This is the left rear foot of a small quadcopter that lands on grass and concrete; 400 a year.

The datum is the axis of the M2 screw that holds it, at floor level. That screw comes from below, has a button head 3.5 mm across and 1.3 mm high, and runs on through the frame's bottom plate into a post. The plate lies from 3.5 to 5.5 mm above the floor. Its edges are 2.95 mm outboard and 4.2 mm behind the screw, and meet in a corner of 1.5 mm radius. A plastic guard stands on the plate, flush with those edges, up to 11.8 mm. Another screw's head, under the plate, begins 3.15 mm inboard.

A landing can put 10 N on this foot. The foot should shield the plate's corner from scrapes, keep its own screw head off the ground, and not let the screw work loose.

The foot is a shoe: a 3.5 mm sole under the plate, and a rim that wraps the corner outboard and behind. I print it in PA12 powder, which wears well and needs no mould at 400 a year.

The rim stands 0.3 mm off the plate and is 1.1 mm thick. It rises to 7.8 mm, past the plate's upper edge, so a scrape meets nylon first. The top millimetre steps in by 0.3 mm. The inboard edge stops 2.75 mm from the screw, 0.4 mm short of the neighbouring head.

Nylon creeps under a tight screw. The hole is therefore 3 mm wide and takes a split steel sleeve 1.5 mm long, which carries the preload. Below it a 3.8 mm counterbore, 2 mm deep, holds the 1.3 mm head 0.7 mm off the ground. The 10 N landing load is spread over the sole, at well under 1 MPa.

CAD program (build123d, mm):

```python
"""Left rear foot, as seen from in front of the nose.

The origin is on the frame's centre line at floor level, with the tail toward +y; the foot's screw stands at x = -10.75, y = 56.6.
"""

from build123d import *

sole_t = 3.5  # the frame stands on its four feet, with the other screw heads under the plate 1.5 off the ground
edge_break = 0.3
print_play = 0.3  # between a printed piece and what it fits over
button_d = 3.5
button_room = button_d + print_play
limiter_d = 3
limiter_l = 1.5
tail_post = (10.75, 56.6)
tail_x, tail_y = 13.7, 60.8
bay_end = 53.8  # the foot's front edge
foot_rim, foot_step = 1.1, (0.3, 1)  # the rear foot's rim, and the step along its top (in, down)
rear_foot_x, rear_foot_h = 8, 7.8


def outline(corners, plane=Plane.XY):
    """A face through the corners, each rounded to its radius."""
    with BuildSketch(plane) as face:
        with BuildLine():
            FilletPolyline([corner[:2] for corner in corners], radius=[corner[2] if len(corner) > 2 else 0 for corner in corners], close=True)
        make_face()
    return face.sketch


def up(spots, z):
    return [Location((x, y, z), (180, 0, 0)) for x, y in spots]


def make_right_rear_foot():
    """Shoe on the bottom plate's corner; its sole lies on z = 0."""
    x, y = tail_x + print_play, tail_y + print_play
    with BuildPart() as foot:
        for rim, height in ((foot_rim, rear_foot_h - foot_step[1]), (foot_rim - foot_step[0], rear_foot_h)):
            extrude(outline([(rear_foot_x, bay_end, 0.8), (x + rim, bay_end, 0.5), (x + rim, y + rim, 1.3 + rim), (rear_foot_x, y + rim, 0.5)]), amount=height, dir=(0, 0, 1))
        chamfer(foot.edges().group_by(Axis.Z)[0], edge_break)
        extrude(outline([(0, 0, 0), (x, 0, 0), (x, y, 1.5), (0, y, 0)], Plane.XY.offset(sole_t)), amount=rear_foot_h, dir=(0, 0, 1), mode=Mode.SUBTRACT)
        with Locations(up([tail_post], 0)):
            CounterBoreHole(limiter_d / 2, button_room / 2, sole_t - limiter_l)
    return foot.part


with BuildPart() as foot:
    add(make_right_rear_foot().mirror(Plane.YZ))

result = foot.part
```
